Spent grease from a mill's two connecting gears and from the roll bearings beside them has to be caught before it reaches the floor or the white silicone. Please design the catcher.

It hangs on the outer side of the left frame. Heights are from the floor, the rest from the frame's face and the middle between the rolls. The frame has two M8 threads at height 820, 250 either side of the middle. The gears' teeth come down to 854. A guard round them is open below: its lower edges are at 838, it ends 352 either side of the middle, and its face stands 205 out from the frame. Everything it sheds must land inside.

A G1 weld-on drain socket, 40 mm outside, goes underneath, 105 out and 60 toward the operator. The grease pump holds 2 litres, and one filling must fit. 60 a year.

The guard's open underside sets the plan: 704 mm long and 205 out from the frame. I make the pan 720 x 210, so that the guard's edges stand inside its walls. The walls are 45 high. With the floor at 790 they end at 835, 3 mm under the guard and 19 under the teeth.

It is laser cut from 2 mm DC01 and folded up on four sides. The corners are welded tight, since grease thins when warm and would creep through an open seam. Powder coating keeps it from rusting.

Two 9 mm holes in the frame-side wall take the M8 screws, 30 above the underside. Below them the pan holds 206 x 716 x 23 mm = 3.4 litres, more than a full pump, so it doesn't leak at the screws.

A 30 mm hole in the floor opens into the drain socket. It is smaller than the socket's thread, so the socket's end bears on the floor all round.

The model, in CadQuery:

```python
"""Gear pan.

y runs up from the pan's underside, which hangs 790 above the floor; the frame's face is at x = 105, and z runs from the middle between the rolls toward the operator.
"""

import cadquery as cq

PAN, PAN_Z, PAN_SCREWS = (210, 720, 45), 790, [(-250, 820), (250, 820)]
DRAIN_Y = -60
SHEET = 2
BEND_R = 2
CLEAR = {4: 4.5, 5: 5.5, 6: 6.6, 8: 9, 10: 11, 12: 13.5, 16: 17.5, 20: 22}


def channel(plane, width, depth, length):
    """A sheet folded up at both ends of its width."""
    u, bend = width / 2, SHEET + BEND_R
    return (
        cq.Workplane(plane)
        .moveTo(-u, depth)
        .lineTo(-u, bend)
        .tangentArcPoint((-u + bend, 0), relative=False)
        .lineTo(u - bend, 0)
        .tangentArcPoint((u, bend), relative=False)
        .lineTo(u, depth)
        .lineTo(u - SHEET, depth)
        .lineTo(u - SHEET, bend)
        .tangentArcPoint((u - bend, SHEET), relative=False)
        .lineTo(-u + bend, SHEET)
        .tangentArcPoint((-u + SHEET, bend), relative=False)
        .lineTo(-u + SHEET, depth)
        .close()
        .extrude(length / 2, both=True)
    )


def pan(w, length, depth):
    """A sheet that faces -y at y = 0, with four edges folded back."""
    relief = SHEET + BEND_R
    sides = channel("XY", w, depth, length - 2 * relief)
    ends = channel("ZY", length, depth, w - 2 * relief)
    return sides.union(ends)


def grease_pan_blank(size, level):
    """Its corner seams, which are welded tight, are left open"""
    w, length, depth = size
    return (
        pan(w, length, depth)
        .copyWorkplane(cq.Workplane("YZ", origin=(w / 2, 0, 0)))
        .pushPoints([(z - level, y) for y, z in PAN_SCREWS])
        .circle(CLEAR[8] / 2)
        .cutBlind(-SHEET)
    )


def make_gear_pan():
    return (
        grease_pan_blank(PAN, PAN_Z)
        .copyWorkplane(cq.Workplane("XZ", origin=(0, 0, -DRAIN_Y)))
        .circle(30 / 2)
        .cutBlind(-SHEET)
    )


result = make_gear_pan()
```
